Behind a robot's elbow a moulded cap closes a motor room against grinding dust, and a gasket is wanted for that joint, 300 a year. Both faces are flat and 161 × 134 mm with 4 mm corners; from the middle of the upper short edge, with x running down, four M4 screws pass at x = 22 and 148, y = ±59.5. The housing's opening spans x = 29 to 141 and y = ±56, the PC-ABS cap's wall is 2.5 mm thick at its outer edge and along the upper edge rises only 8.5 mm to a sloping roof, and the closed gap is 0.4 mm.

The gap sets the sheet: 1 mm soft closed-cell EPDM sponge, squeezed by 0.6 mm, cut flat by laser.

A 0.5 mm sheet of solid NBR would be squeezed by its 0.1 mm only near the screws. At 60 Shore A it needs about 0.9 MPa for that, or 2 N/mm under 2.2 mm of wall; over the 119 mm between the upper screws this would bow the cap's low edge (about 1100 mm⁴, 2300 MPa) by 2 × 119⁴ / (384 × 2300 × 1100) = 0.4 mm, so dust could enter midway. The sponge takes about 0.15 MPa, or 0.33 N/mm: it bows the edge by less than 0.1 mm and stays squeezed by 0.5 mm.

The screws are turned down only to the 0.4 mm gap, just under one turn after the cap touches the sponge, and thread locker holds them there. Squeezed this far, the sponge takes a set. That does no harm while the cap stays on, but a new gasket goes in whenever it has been off.

The cap presses only through its 2.5 mm wall and its screw wells. The band reaches from 0.3 mm to 7 mm inside the edge, so the wall keeps most of its width on rubber even if the gasket shifts a little. It also stays clear of the opening, whose nearest side is 11 mm from the edge.

Round each 4.5 mm hole the sheet widens to a disc of 10.5 mm, which seals the screw wells. The discs end at x = 27.25 and start again at 142.75, so none hangs into the opening. Being symmetrical about its long axis, the gasket can go on either face up.

The part in build123d (millimetres):

```python
"""Cap gasket."""

import math
from functools import cache
from build123d import *

WALL = 4
GASKET = 0.5
SPONGE = 1  # soft and closed-cell; the joint closes to 0.4
CLEAR = {2.5: 2.9, 3: 3.4, 4: 4.5, 5: 5.5, 6: 6.6, 8: 9}
ELBOW_HALF = 67
SEAM_LONG = 161
CAP_SCREWS = (22, 148, 59.5)
CAP_RIM = 9


def sin(angle):
    return math.sin(math.radians(angle))


def tan(angle):
    return math.tan(math.radians(angle))


def above_and_below(spots):
    return [(u, way * v) for u, v in spots for way in (1, -1)]


def rect(u0, v0, u1, v1, r=0):
    return [(u1, v0, r), (u1, v1, r), (u0, v1, r), (u0, v0, r)]


def legs(outline):
    """For each corner: its point, radius, the ways to both neighbours, and half the angle between them."""
    for before, (u, v, r), after in zip(outline[-1:] + outline[:-1], outline, outline[1:] + outline[:1]):
        point = Vector(u, v)
        back, on = (Vector(*before[:2]) - point).normalized(), (Vector(*after[:2]) - point).normalized()
        yield point, r, back, on, back.get_angle(on) / 2


def inset(outline, by, least=1):
    moved = []
    for point, r, back, on, half in legs(outline):
        convex = 1 if on.cross(back).Z > 0 else -1
        point += (back + on).normalized() * (convex * by / sin(half))
        moved.append((point.X, point.Y, max(r - convex * by, least)))
    return moved


def arcs(outline):
    """Start, middle and end of each corner's fillet."""
    return [(p + back * (r / tan(half)), p + (back + on).normalized() * (r / sin(half) - r), p + on * (r / tan(half))) for p, r, back, on, half in legs(outline)]


def sketch(outline, hand=1):
    fillets = arcs([(u, hand * v, r) for u, v, r in outline[::hand]])
    with BuildSketch() as shape:
        with BuildLine():
            for (start, middle, end), following in zip(fillets, fillets[1:] + fillets[:1]):
                if (end - start).length > 1e-6:
                    ThreePointArc(start, middle, end)
                if (following[0] - end).length > 1e-6:
                    Line(end, following[0])
        make_face()
    return shape.sketch


def gasket(outline, spots, size, wide=WALL, thick=GASKET):
    with BuildPart() as sheet:
        with BuildSketch():
            add(sketch(outline))
            add(sketch(inset(outline, wide, 3)), mode=Mode.SUBTRACT)
            with Locations(spots):
                Circle(CLEAR[size] / 2 + 3)
            add(sketch(inset(outline, 0.3)), mode=Mode.INTERSECT)
            with Locations(spots):
                Circle(CLEAR[size] / 2, mode=Mode.SUBTRACT)
        extrude(amount=thick)
    return sheet.part


CAP_OUTLINE = rect(0, -ELBOW_HALF, SEAM_LONG, ELBOW_HALF, 4)
CAP_SCREW_SPOTS = above_and_below([(s, CAP_SCREWS[2]) for s in CAP_SCREWS[:2]])


@cache
def make_cap_gasket():
    return gasket(CAP_OUTLINE, CAP_SCREW_SPOTS, 4, CAP_RIM - 2, SPONGE)


result = make_cap_gasket()
```
